Inside a robot's wrist, this shaft takes the drive from a toothed-belt pulley to a small mitre gear, at up to 6000 rpm and 1 N m. From the point where the two gears' axes meet, the gear (bore 10, key 3 x 10 centred at 23) has its back at 30; two ball bearings, 12 x 28 x 8, start at 31 and 54, with both rings pressed; and the pulley (bore 11, key 4 x 14 centred at 75) starts at 65. A cover limits the length at 88, and the mating gear's shaft, 10 across, ends 16 from the meeting point. Grease reaches the gear's end only; the yearly need is 300.

Strength hardly matters: at the gear's keyway, where 8.2 mm of steel is left, 1 N m gives about 9 MPa. The bores of bearings, gear and pulley set the diameters, so plain C45 will do, turned from bar with two milled keyways.

The shaft is 68 long and steps down from the middle: 15 between the bearings, 12 under them, then 10 for the gear and 11 for the pulley. Everything can thus be slid on from its own end.

The 15 collar runs from 39 to 54 and gives each bearing a shoulder. The bearing seats are 12.01, a light press that suits small bearings.

The first seat begins at 30.3, 0.7 before its bearing. A shim, nominally 1 mm thick, fits between gear and bearing and sets how deep the gear meshes. If the seat began at 30, its step would lie flush with the gear's back: with a shim under 1 mm the gear would stop on the step, and a tight mesh couldn't be eased. The 0.3 between them lets shims down to 0.7 work. Past the second bearing the seat runs on to 65, for a spacer ring that places the pulley.

The model, in OpenSCAD:

```openscad
// Cross shaft.

$fn = 96;
eps = 0.01;

LEAD = 0.5;  // lead-in chamfer of bores, spigots and shaft ends

SERVO_SHAFT = 11;
SERVO_SHAFT_LONG = 30;
SERVO_KEY = [4, 14, 21];  // width, length, and how far its middle lies from the face
J5_TAIL = 31.5;

TIGHT = 0.02;  // interference of a bearing's ring; half of it on a small shaft or in a small seat
CROSS_BEARING = [12, 28, 8];
BELT_FROM_MOTOR = 25;  // from a motor's face to the middle of its belt
PULLEY_LOW = -14;
RING_FLOOR = -0.5;
MITRE_BACK = 30;
MITRE_BORE = 10;
MITRE_KEY = [3, 10, 23];  // width, length, middle from the apex
MITRE_EASE = 0.3;  // from the gear's back to the step behind it, so that a thinner shim can ease the mesh
J5_SEAT = -47;
BELT_AT = J5_TAIL - J5_SEAT - RING_FLOOR;  // the J5 and J6 belts run this far from the middle
WRIST_MOTOR_FACE = BELT_AT - BELT_FROM_MOTOR;
CROSS_BEARINGS_AT = [MITRE_BACK + 1, 54];

// radii of the shaft
mitre_r = (MITRE_BORE - 0.02) / 2;
bearing_r = (CROSS_BEARING[0] + TIGHT / 2) / 2;
collar_r = 15 / 2;
pulley_r = (SERVO_SHAFT - 0.02) / 2;

// levels along the shaft
low = 16;
mitre_end = MITRE_BACK + MITRE_EASE;
collar_low = CROSS_BEARINGS_AT[0] + CROSS_BEARING[2];
collar_high = CROSS_BEARINGS_AT[1];
pulley_start = BELT_AT + PULLEY_LOW;
high = WRIST_MOTOR_FACE + SERVO_SHAFT_LONG;

// Chamfer of a shoulder, smaller on a low step.
function ease(step) = min(LEAD, 0.4 * step);

// The half section of the shaft as [radius, level], its square outer corners chamfered.
module half_section() {
    mitre_step = ease(bearing_r - mitre_r);
    collar_step = ease(collar_r - bearing_r);
    pulley_step = ease(bearing_r - pulley_r);
    polygon([
        [0, low],
        [mitre_r - LEAD, low],
        [mitre_r, low + LEAD],
        [mitre_r, mitre_end],
        [bearing_r - mitre_step, mitre_end],
        [bearing_r, mitre_end + mitre_step],
        [bearing_r, collar_low],
        [collar_r - collar_step, collar_low],
        [collar_r, collar_low + collar_step],
        [collar_r, collar_high - collar_step],
        [collar_r - collar_step, collar_high],
        [bearing_r, collar_high],
        [bearing_r, pulley_start - pulley_step],
        [bearing_r - pulley_step, pulley_start],
        [pulley_r, pulley_start],
        [pulley_r, high - LEAD],
        [pulley_r - LEAD, high],
        [0, high]
    ]);
}

// The keyway in the +x side of a shaft that lies along Y.
module keyway(key, shaft, middle) {
    deep = 0.6 * key[0];
    reach = (key[1] - key[0]) / 2;
    hull()
        for (side = [-1, 1])
            translate([shaft / 2 - deep, middle + side * reach, 0])
                rotate([0, 90, 0])
                    cylinder(d = key[0], h = deep + eps);
}

difference() {
    rotate([-90, 0, 0])
        rotate_extrude()
            half_section();
    keyway(MITRE_KEY, MITRE_BORE, MITRE_KEY[2]);
    keyway(SERVO_KEY, SERVO_SHAFT, WRIST_MOTOR_FACE + SERVO_KEY[2]);
}
```
